A flexible link of fine copper braid, strands 0.07 mm thick, is bolted to a contact at 500 A. Design the facing that goes on each side of its pressed end, so that the joint clamps on something solid.

Take the line through the two M4 studs as datum; they are 11.2 mm apart. The housing's body ends 11 mm to the front of that line. The contact's flat tail is 22.8 mm high and ends 13 mm behind it. The braid is 24 mm high here and must be free to flex from 15.5 mm behind the line.

One facing bears on the contact, the other takes 9 mm washers and a sensor lug. Nuts are tightened to 2.5 N m. Both facings must be joined to the braid for good and pass current into it over their whole area. There are four per connector, so 80,000 a year.

Loose strands would spread under a nut, and each stud pulls with about 2.5 / (0.2 x 0.004) = 3,100 N. A flat copper plate on each side shares that load and gives the contact a solid face. Copper also matches the braid for resistance welding and adds little resistance.

The plate is a plain rectangle, 25.9 x 24 mm and 0.76 thick, blanked from strip. It covers the braid's full height. It starts 10.4 mm in front of the studs, 0.6 clear of the housing, and runs to where the braid must flex, so it covers the contact's tail to its end and 2.5 mm beyond.

The two 4.5 mm holes clear the M4 studs. They are drilled after welding, through both plates and the braid at once, so they line up. Nickel plating keeps the joint faces from tarnishing.

The part in CadQuery (millimetres):

```python
"""Tail plate, for either side of the braid's pressed end. It stands on x = 0; y runs to the rear, and the line through the studs is at y = 25."""

import cadquery as cq

TAIL_PLATE_T = 0.76
NECK_H = 24
LINK_FROM = 14.6
SLEEVE_Y = 40.5
BOLT_HOLE = 4.5
TAIL_BOLTS = [(25, 5.6), (25, -5.6)]  # y, z

thick = TAIL_PLATE_T

plate = (
    cq.Workplane("YZ")
    .moveTo((LINK_FROM + SLEEVE_Y) / 2, 0)
    .rect(SLEEVE_Y - LINK_FROM, NECK_H)
    .pushPoints(TAIL_BOLTS)
    .circle(BOLT_HOLE / 2)
    .extrude(thick)
)

result = plate
```
